Each track of our sewer crawler has a steel frame plate, and the chain must not run on the plate itself. We want a replaceable slideway for its top and bottom edges, four per crawler, 1,200 a year.

Take the middle of the plate's edge as datum, x along the crawler. The edge is flat, 155 mm long and 17.2 mm wide. The chain runs along a line 9.7 mm from the plate's inner face. Its inner link plates are 9 mm high and 7.3 mm over the pair, and their undersides pass 2.7 mm above the edge; the outer ones are 7.8 mm high and 10 mm over the pair. M3 threads lie under the chain's line at x = −52, 8 and 62. The lower slideway may carry the whole crawler with its camera, 240 N at its widest, when one track takes the weight. Expect water and grit.

With 2.7 mm between plate and chain, 2.5 mm sheet leaves 0.2 mm of play, so the links settle on the rail as soon as the track is loaded. I use 304 stainless, laser cut: it does not rust, and a worn rail is cheap to replace.

Only the taller inner plates bear, 7.3 mm over the pair, and a width of 11 mm leaves nearly 2 mm over on each side. The rail runs the whole 155 mm of the edge, to spread the 240 N over as many links as possible. Its corners are rounded to 2 mm.

Three M3 screws hold it. They lie right under the chain, so their heads must be sunk: the countersinks are 1.7 mm deep and leave 0.8 mm of straight hole below. The hole pattern is not symmetrical, but the countersinks are all on one face, which shows the fitter which way up it goes.

The model, in CadQuery:

```python
"""Chain rail. The origin is on the face that lies on the plate, under the chain's line: 1.1 mm outboard of the middle of the edge."""

import cadquery as cq

CLEAR = {3: 3.4, 4: 4.5, 5: 5.5, 6: 6.6}
SINK = {3: 6.72, 5: 11.2, 6: 12.6}  # countersinks for ISO 10642 M3 and M5, ISO 7046 M6
STRIP_T = 2.5
RAIL_L, RAIL_W, RAIL_SCREWS = 155, 11, (-52, 8, 62)

rail = (
    cq.Workplane("XY")
    .box(RAIL_L, RAIL_W, STRIP_T, centered=(True, True, False))
    .edges("|Z")
    .fillet(2)
    .faces(">Z")
    .workplane(origin=(0, 0, 0))
    .pushPoints([(x, 0) for x in RAIL_SCREWS])
    .cskHole(CLEAR[3], SINK[3], 90)
)

result = rail
```
